Closes the rear of a gripper's cylinder housing and takes the stop that sets the gripper level. Positions are from the cylinder's axis.
- The housing's side walls are 12 mm thick and 124 mm apart. They have M6 threads 48 mm above and below the axis.
- A deck and a beam overhang the opening, 67.5 mm above and below.
- A check valve, 26 mm across, stands out of the cylinder 36 mm below the axis and 45 mm to one side.
- A 20 mm hose bundle enters 36 mm below and 38 mm to the other side.
- The stop screw's 18 mm hexagon head presses inward on the centre line, 29.5 mm above the axis, with up to 18 kN.
- It must come off for service. 200 a year.

This looks like a lid, but the stop screw makes it a beam. 18 kN midway between walls 124 mm apart gives 18 × 124 / 4 = 558 N m. Spread over the full 119 mm height of a 15 mm plate, that is about 125 MPa, and more near the screw. Thin sheet would fold.

The force presses the cover against the ends of the walls, so the four M6 screws only hold it on. It is laser-cut from S235, and the screw holes are drilled.

At 119 mm high it leaves about 8 mm to deck and beam for their welds. At 154 mm wide it covers both walls. The check valve gets a 28 mm hole and stays reachable from outside. The bundle gets a 24 mm hole with a grommet. Both lie in the lower half, away from the stop.

The model, in OpenSCAD:

```openscad
// House cover. The origin is on the cylinder's axis, at the ends of the housing's walls: x runs down, y across and z outward.

$fn = 96;

CLEAR_M6 = 6.6;
GROMMET_HOLE = 24;
CRANK_FOOT = -75;
DECK_T = 15;
BEAM_TOP = -225;
HOUSE_GAP = 124;
HOUSE_T = 12;
HOUSE_COVER_T = 15;
HOUSE_SCREW_Z = 48;
HOUSE_H = CRANK_FOOT - DECK_T - BEAM_TOP;
CLAMP_PORTS = [[31, -33], [36, 45]];
LOOP_HOLE = [-38, -36];  // across and up, from the cylinder's axis
CHECK_HOLE = 28;
eps = 0.01;

// A block centred in x and y, its upright edges rounded.
module block(size, r) {
    linear_extrude(size.z)
        offset(r) offset(delta = -r)
            square([size.x, size.y], center = true);
}

module hole(d) {
    translate([0, 0, -eps])
        cylinder(d = d, h = HOUSE_COVER_T + 2 * eps);
}

module corners_of(w, h) {
    for (x = [-w / 2, w / 2], y = [-h / 2, h / 2])
        translate([x, y, 0]) children();
}

module cover() {
    difference() {
        block([HOUSE_H - 16, HOUSE_GAP + 2 * HOUSE_T + 6, HOUSE_COVER_T], 5);
        corners_of(2 * HOUSE_SCREW_Z, HOUSE_GAP + HOUSE_T) hole(CLEAR_M6);
        translate([-LOOP_HOLE[1], LOOP_HOLE[0], 0]) hole(GROMMET_HOLE);
        translate(CLAMP_PORTS[1]) hole(CHECK_HOLE);
    }
}

cover();
```
